A sweeper's roller chamber is open at the front, where litter comes in and dust must not get out. This curtain hangs on the outside of the chamber's front wall, which ends 45 mm above the floor, between side walls 376 mm apart. M4 screws at 60 and 160 mm to each side of the centre, 55 mm above the floor, hold it under a steel strip 374 × 16 mm. Bottle caps and chips up to 15 mm high should pass beneath, larger litter should push through, and a 13 mm door sill must not drag on it. The floors carry oil and brake dust. We build 300 machines a year.

The curtain must give way to litter and spring back, on floors with oil, so it is nitrile rubber, 2.5 mm thick. It is flat, and a steel-rule die cuts outline, holes and slits in one stroke; a mould would add nothing.

It is 374 mm long, 1 mm short of each side wall. From the screw row it hangs down 38 mm and so ends 17 mm above the floor: over the caps and over the sill. Above the row it reaches 8 mm, level with the strip's edge.

Seven slits divide the lower part into eight flaps, six about 44 mm wide and the two at the ends 39 mm, so a large piece lifts one or two of them and the rest stay shut. The slits are 3 mm wide with round ends, which don't tear, and stop 3.4 mm below the strip.

The two end flaps are cut back by 6 mm at their outer edge, from the height of the slits' tops down, so that they swing in freely. On the inside of each side wall a steel strip clamps a side skirt; it stands 5.2 mm in from the wall, 15 to 31 mm above the floor, and ends 2 mm behind the curtain, so the outer 4 mm of a full-width end flap would catch on it. The cut flap hangs 7 mm from the wall and passes the strip with 1.8 mm to spare, and the ends of the strip's screws with 1 mm. The cut's inner corner is round, like the slits' ends. Above the strip it leaves an opening of 7 × 13 mm at each wall, about the area of one slit.

The model, in build123d:

```python
"""Front skirt. Caps and chips pass in under it; it is slit for what is larger.
Drawn flat about the middle of the screw row, 55 mm above the floor, with y up."""

from build123d import *

CLEAR = {3: 3.4, 4: 4.5, 5: 5.5, 6: 6.6, 8: 9, 10: 11}  # clearance holes; a hole of the thread's own size is tapped
CHAMBER_X = 188
SKIRT_T = 2.5
SKIRT_L = 2 * CHAMBER_X - 2
STRIP_W = 16
SKIRT_HOLES = (-160, -60, 60, 160)
FRONT_DROP = 38
END_CUT = 6  # off the outer edge of each end flap, which swings in past the side skirt's strip


def window(u0, u1, v0, v1, r=6, mode=Mode.SUBTRACT):
    with Locations(((u0 + u1) / 2, (v0 + v1) / 2)):
        RectangleRounded(abs(u1 - u0), abs(v1 - v0), r, mode=mode)


def circles(spots, d, mode=Mode.SUBTRACT):
    with Locations(*spots):
        Circle(d / 2, mode=mode)


length = SKIRT_L
drop = FRONT_DROP
holes = SKIRT_HOLES
slits = 8

with BuildPart() as rubber:
    with BuildSketch():
        window(-length / 2, length / 2, -drop, STRIP_W / 2, r=1, mode=Mode.ADD)
        circles([(u, 0) for u in holes], CLEAR[4])
        for i in range(1, slits):
            with Locations((length * (i / slits - 0.5), -drop)):
                SlotOverall(1.4 * drop, 3, rotation=90, mode=Mode.SUBTRACT)
        for s in (-1, 1):  # as high as the slits, with their radius in the corner
            window(s * (length / 2 - END_CUT), s * (length / 2 + END_CUT), -1.7 * drop, -0.3 * drop, r=1.5)
    extrude(amount=SKIRT_T)

result = rubber.part
```
